This plate carries a motor's rear bearing, brake and encoder board. Stations in mm from its front seat, angles from the top, counter-clockwise seen from the rear. 300 a year, up to 100 °C.

- Housing: bore 94; M3 on 88 at 0, 75, 150, 220, 285°; 3 mm dowel at 180°.
- Bearing 42 × 7, from −2 to 5, pushed rearward with 186 N.
- Brake on the front: recess 48 × 2.1, M3 on 60 at 15, 135, 255°, 1.5 N m.
- Board at 14.5, on M3 standoffs on 76 at 15, 115, 235°.
- A 65 rotor spins from 7.2 rearward; its 34 nose reaches the bearing.
- Leads with plugs fitted must pass at 45, 95, 135° (3 mm thick) and −45, −105° (bundles 10 wide), outside radius 36.
- Connector 20 × 5.2 × 12 high, its upright corners chamfered 1.1, under the board at −75°, radius 37.
- One M3 earth point.

It must lift out for service.

The leads arrive with plugs on, so the plate has five notches open to its edge, 8 and 16 mm wide. Their floors stay at radius 36, which keeps the leads off the spinning rotor.

The plate is 6061-T6, turned, then milled and drilled. It is 6.5 mm thick, which leaves 0.7 mm to the rotor. A 1.5 mm lip with a 38.5 mm opening stops the bearing; 186 N shears it with only about 1 MPa. A short hub on the front lengthens the bearing seat to 6.7 mm and also centres the brake.

The connector is 12 mm high but only 8 mm lie between plate and board. It sinks into a pocket 4.2 mm deep, which leaves 2.3 mm of floor, and a slot at both ends takes its wires. The brake's screw heads are sunk from the rear.

Two M3 threads at 20° and 200° jack the plate off its pilot.

CAD program (CadQuery, mm):

```python
"""Rear plate. z = 0 is its front seat, z runs rearward, and +x is the top.

Names that end in _AT, and the sockets' "at", count from the actuator's output face, 112.5 in front of that seat.
"""

import math
import cadquery as cq

FIT = 0.03  # mean clearance of a pilot, H7/h6
CLOSE_FIT = 0.01  # of the plate's pilot in the housing, H7/j6, which its screws draw home
BEARING_SLIP = 0.01  # H7 bore
EDGE = 0.3  # broken edge
LEAD = 0.5  # lead-in of a fit
CLEARANCE = {3: 3.4, 4: 4.5}
COUNTERBORE_D = {3: 6, 4: 7.5}
COUNTERBORE_DEPTH = {3: 3.3, 4: 4.5}
DOWEL_SLIP_D = 3.1
DOWEL_SLIP_DEPTH = 2.9  # blind, so that no dowel can walk out
BEARING_D = 42
BEARING_W = 7
BRAKE_PILOT_D = 48
BRAKE_PILOT_L = 2.1
END_PLAY = 0.1  # of the rear bearing between plate and brake; the rearward push on the bearing takes it up
BRAKE_PCD = 60
BRAKE_ANGLES = [15, 135, 255]
PLATE_AT, PLATE_D, PLATE_T, PLATE_LIP_D, PLATE_HUB_L = 112.5, 94, 6.5, 38.5, 1.7
PLATE_PCD = 88
PLATE_ANGLES = [0, 75, 150, 220, 285]
PLATE_DOWEL_ANGLE = 180
PLATE_JACK_ANGLES = [20, 200]  # two of its screws, turned in here, lift the plate off its pilot
EARTH_R = 40
WAY_FLOOR_R, WAY_CORNER, NARROW_WAY_W, WIDE_WAY_W = 36, 3.5, 8, 16  # the floor keeps the leads off the spinning rotor
SENSOR_ANGLE, COIL_ANGLE, MOTOR_LEAD_ANGLE = 95, 135, -105
PAIR_R = 37
PAIR_L = 20
PAIR_T = 5.2
PAIR_H = 12
PAIR_PLAY, PAIR_POCKET_CORNER, PAIR_SLOT_W, PAIR_SLOT_DEPTH = 0.2, 1.7, 3.4, 3.4  # the connector lies on edge in a pocket of the plate, shut in by the board
EARTH_HEADING = 115
EARTH_REACH = 18
STANDOFF_L = 8
STANDOFF_PCD, STANDOFF_ANGLES = 76, [15, 115, 235]
SIGNAL = dict(angle=45, at=94.5, seat=54, flange=28, thick=4, screws=21.5, screw_l=10, thread=6.8)
POWER = dict(angle=-45, at=100.5, seat=54, flange=32, thick=4, screws=25, screw_l=8, thread=5)
POWER_PIN_R = 4.2
REAR_BEARING_AT = PLATE_AT - BRAKE_PILOT_L + END_PLAY
PLATE_REAR_AT = PLATE_AT + PLATE_T
MOTOR_HUB_AT = REAR_BEARING_AT + BEARING_W
BOARD_AT = PLATE_REAR_AT + STANDOFF_L
PAIR_AT = BOARD_AT - PAIR_PLAY - PAIR_H
BEARING_SEAT_D = BEARING_D + BEARING_SLIP
PLATE_OUTSIDE = [(BRAKE_PILOT_D - FIT, -PLATE_HUB_L, LEAD), (BRAKE_PILOT_D - FIT, 0), (PLATE_D - CLOSE_FIT, 0, LEAD), (PLATE_D - CLOSE_FIT, PLATE_T, LEAD)]
PLATE_INSIDE = [(BEARING_SEAT_D, -PLATE_HUB_L, LEAD), (BEARING_SEAT_D, MOTOR_HUB_AT - PLATE_AT), (PLATE_LIP_D, MOTOR_HUB_AT - PLATE_AT), (PLATE_LIP_D, PLATE_T, EDGE)]


def polar(r, angle):
    return r * math.cos(math.radians(angle)), r * math.sin(math.radians(angle))


def on_circle(pcd, angles):
    """Places on a bolt circle."""
    return [polar(pcd / 2, a) for a in angles]


def half_section(outside, inside):
    """The outline that a turned piece is revolved from, with its corners chamfered."""
    points = outside + inside[::-1]
    outline = []
    for i, (d, z, *size) in enumerate(points):
        if not size:
            outline.append((d / 2, z))
            continue
        for next_d, next_z, *_ in (points[i - 1], points[(i + 1) % len(points)]):
            dx, dz = (next_d - d) / 2, next_z - z
            share = size[0] / math.hypot(dx, dz)
            outline.append((d / 2 + dx * share, z + dz * share))
    return cq.Workplane("XZ").polyline(outline).close()


def power_pin_place(angle):
    """A power pin's place across the notch at -45 degrees, and along the axis."""
    along, across = polar(POWER_PIN_R, angle)
    return -across, POWER["at"] + along


EARTH_PIN = 240
WAYS = [(SIGNAL["angle"], NARROW_WAY_W), (SENSOR_ANGLE, NARROW_WAY_W), (COIL_ANGLE, NARROW_WAY_W), (POWER["angle"], WIDE_WAY_W), (MOTOR_LEAD_ANGLE, WIDE_WAY_W)]
PAIR_ANGLE = (POWER["angle"] + MOTOR_LEAD_ANGLE) / 2
PAIR_POCKET_DEPTH, PAIR_SLOT_L = PLATE_REAR_AT - PAIR_AT, PAIR_L + WIDE_WAY_W
EARTH_WAY = cq.Location((0, 0, 0), (0, 0, 1), POWER["angle"]) * cq.Location((EARTH_R, power_pin_place(EARTH_PIN)[0], 0), (0, 0, 1), EARTH_HEADING)
EARTH_PLACE = (EARTH_WAY * cq.Location((EARTH_REACH, 0, 0))).toTuple()[0][:2]

plate = (
    half_section(PLATE_OUTSIDE, PLATE_INSIDE)
    .revolve(360, (0, 0, 0), (0, 1, 0))
    .faces(">Z")
    .workplane(origin=(0, 0, 0))
    .pushPoints(on_circle(PLATE_PCD, PLATE_ANGLES))
    .hole(CLEARANCE[3])
    .pushPoints(on_circle(BRAKE_PCD, BRAKE_ANGLES))
    .cboreHole(CLEARANCE[3], COUNTERBORE_D[3], COUNTERBORE_DEPTH[3])
    .pushPoints(on_circle(STANDOFF_PCD, STANDOFF_ANGLES) + on_circle(PLATE_PCD, PLATE_JACK_ANGLES) + [EARTH_PLACE])
    .hole(3)
)

dowel_hole = (
    cq.Workplane("XY")
    .pushPoints(on_circle(PLATE_PCD, [PLATE_DOWEL_ANGLE]))
    .circle(DOWEL_SLIP_D / 2)
    .extrude(DOWEL_SLIP_DEPTH)
)
plate = plate.cut(dowel_hole)

for angle, width in WAYS:
    way = (
        cq.Workplane("XY")
        .center(PLATE_D / 2, 0)
        .rect(PLATE_D - 2 * WAY_FLOOR_R, width)
        .extrude(PLATE_T)
        .edges("|Z")
        .fillet(WAY_CORNER)
        .rotate((0, 0, 0), (0, 0, 1), angle)
    )
    plate = plate.cut(way)

pair = cq.Plane((*polar(PAIR_R, PAIR_ANGLE), PLATE_T), (*polar(1, PAIR_ANGLE), 0), (0, 0, 1))
pair_pocket = (
    cq.Workplane(pair)
    .rect(PAIR_T + PAIR_PLAY, PAIR_L + PAIR_PLAY)
    .extrude(-PAIR_POCKET_DEPTH)
    .edges("|Z")
    .fillet(PAIR_POCKET_CORNER)
)
pair_slot = cq.Workplane(pair).slot2D(PAIR_SLOT_L, PAIR_SLOT_W, 90).extrude(-PAIR_SLOT_DEPTH)

result = plate.cut(pair_pocket).cut(pair_slot)
```
